Design the frame that carries both drive gearmotors of a 45 kg indoor robot and lets them follow the floor.

Heights count from the floor, y from the axle (minus is forward), x from the middle. The frame swings about y -105, height 88, on two flanged bushes of 12 mm outside diameter beside fixed lugs, whose outer faces are at x ±172.7. Gearmotor faces are at x ±174, axles at height 70; each has a 32 mm spigot, four M5 threads on a 47 mm circle at 45 degrees, and a body 60 mm thick and 150 mm long pointing inward. The shaft is 15 mm at its thickest.

Two spring seats with 10 mm pilots stand at x ±120, y 0, on a face at height 111. A saddle above spans x ±150, with inner walls at y ±40. The base plate's top is at height 71 and must stop the swing at 6 degrees down. The plate is open between y ±38 for the motors, and at the cheeks forward to y -75.

Each tyre, at x ±205, pushes up with 340 N at worst. A motor must come out downward with its wheel on. Yearly need: 30.

Two motors must stay in line while they swing together, so I bend one U from 5 mm S235: a web over the motors and a cheek at each end. It is laser-cut and bent; the bush holes are reamed afterwards.

The web is 66 mm wide, 7 mm clear of the saddle's walls on each side, and its underside at height 106 clears the motors by 6 mm. Between tyre and spring seat the lever is 85 mm, so the web bends with 340 × 0.085 = 29 N m. At the 10.3 mm seat hole that gives 125 MPa, under the steel's 235.

The cheeks lie outside the saddle's ends, so they can be longer than the web. An arm runs forward to the pivot. A tail runs back to y 50, and its underside slopes so that it lands flat on the base plate at 6 degrees.

Below each 32.3 mm motor hole a 16 mm slot is open to the bottom. The shaft passes through it, and the motor drops out with its wheel.

The model, in build123d:

```python
"""Cradle. Drawn on its back: z runs down from the web's top, which is at height 111, and y runs forward. Each cheek carries a gearmotor, and has an arm to its pivot and a tail that lands on the base plate at full droop."""

import math
from build123d import *

WHEEL_D = 140
RIM_TOP = 65
DOWN = (Align.CENTER, Align.CENTER, Align.MAX)


def polar(r, angle):
    return r * math.cos(math.radians(angle)), r * math.sin(math.radians(angle))


def circle_of(d, count, start=0):
    return [polar(d / 2, start + 360 * k / count) for k in range(count)]


CLEAR = {2: 2.4, 2.5: 2.9, 3: 3.4, 4: 4.5, 5: 5.5, 6: 6.6, 8: 9}  # ISO 273 medium


def drill(d, depth, spots, at=Plane.XY, sink=0):
    """Holes from the plane at down to depth; sink is the countersunk screw's size."""
    with Locations(at):
        with Locations(*spots):
            Cylinder(d / 2, depth, align=DOWN, mode=Mode.SUBTRACT)
            if sink:
                Cone(d / 2, 1.12 * sink, 1.12 * sink - d / 2, align=DOWN, mode=Mode.SUBTRACT)


def facing(z, way=1):
    """The plane at height z whose holes go down, or with way -1 go up; x and y keep their sense if y is mirrored."""
    return Plane((0, 0, z), (1, 0, 0), (0, 0, way))


def strip(path, t, y0, y1):
    """Sheet of thickness t from y0 to y1, bent at right angles along the middle line path (x, z)."""
    path = [Vector(p) for p in path]
    normals = [(b - a).normalized().rotate(Axis.Z, 90) * (t / 2) for a, b in zip(path, path[1:])]
    shifts = [normals[0], *(a + b for a, b in zip(normals, normals[1:])), normals[-1]]
    with BuildSketch() as section:
        with BuildLine():
            Polyline(*(p + s for p, s in zip(path, shifts)), *(p - s for p, s in zip(path[::-1], shifts[::-1])), close=True)
        make_face()
        for k in range(1, len(path) - 1):
            left = math.copysign(1, normals[k - 1].cross(normals[k]).Z)
            for side, radius in ((left, t), (-left, 2 * t)):
                fillet(section.vertices().sort_by_distance(path[k] + shifts[k] * side)[0], radius)
    return Solid.extrude(Plane.XZ.offset(-y0) * section.face(), (0, y1 - y0, 0))


PLATE_T = 6
PLATE_TOP = RIM_TOP + PLATE_T
AXLE_Z = WHEEL_D / 2
MOTOR_X = 174
MOTOR_PILOT = 32
MOTOR_SCREWS = circle_of(47, 4, 45)
SHAFT_D = 12
WELL_Y = 75
CRADLE_T, CRADLE_TOP, CRADLE_Y, CRADLE_TAIL, DROOP = 5, 111, 33, 50, 6  # DROOP in degrees
PIVOT_Y = -105
PIVOT_Z = 88
PIVOT_R = 12
BUSH = (10, 12, 7, 18, 1)
SPRING_X = 120
SEAT_PILOT = 10

m, top, low, foot = CRADLE_T / 2, PIVOT_Z + PIVOT_R, PIVOT_Z - PIVOT_R, AXLE_Z - 28
tail = lambda y: (y, PIVOT_Z + (y - PIVOT_Y) * math.tan(math.radians(DROOP)) - (PIVOT_Z - PLATE_TOP) / math.cos(math.radians(DROOP)))
with BuildSketch() as cheek:  # the robot's y and z
    Polygon((PIVOT_Y, top), (PIVOT_Y, low), (5 - WELL_Y, low), (-26, foot), (26, foot), (CRADLE_Y, foot + 10), tail(CRADLE_Y), tail(CRADLE_TAIL), (CRADLE_TAIL, top), align=None)
    with Locations((PIVOT_Y, PIVOT_Z)):
        Circle(PIVOT_R)
        Circle(BUSH[1] / 2, mode=Mode.SUBTRACT)
    with Locations((0, AXLE_Z)):
        Circle(MOTOR_PILOT / 2 + 0.15, mode=Mode.SUBTRACT)
        Rectangle(SHAFT_D + 4, 40, align=(Align.CENTER, Align.MAX), mode=Mode.SUBTRACT)  # the shaft drops out here
        with Locations(*MOTOR_SCREWS):
            Circle(CLEAR[5] / 2, mode=Mode.SUBTRACT)
with BuildPart() as cradle:
    x, leg = MOTOR_X + m, CRADLE_TOP - top + 2
    add(strip([(-x, leg), (-x, m), (x, m), (x, leg)], CRADLE_T, -CRADLE_Y, CRADLE_Y))
    for start in (MOTOR_X, -MOTOR_X - CRADLE_T):
        extrude(Plane((start, 0, CRADLE_TOP), (0, -1, 0), (1, 0, 0)) * cheek.sketch, amount=CRADLE_T, dir=(1, 0, 0))
    drill(SEAT_PILOT + 0.3, CRADLE_T, [(-SPRING_X, 0), (SPRING_X, 0)], facing(CRADLE_T))

result = cradle.part
```
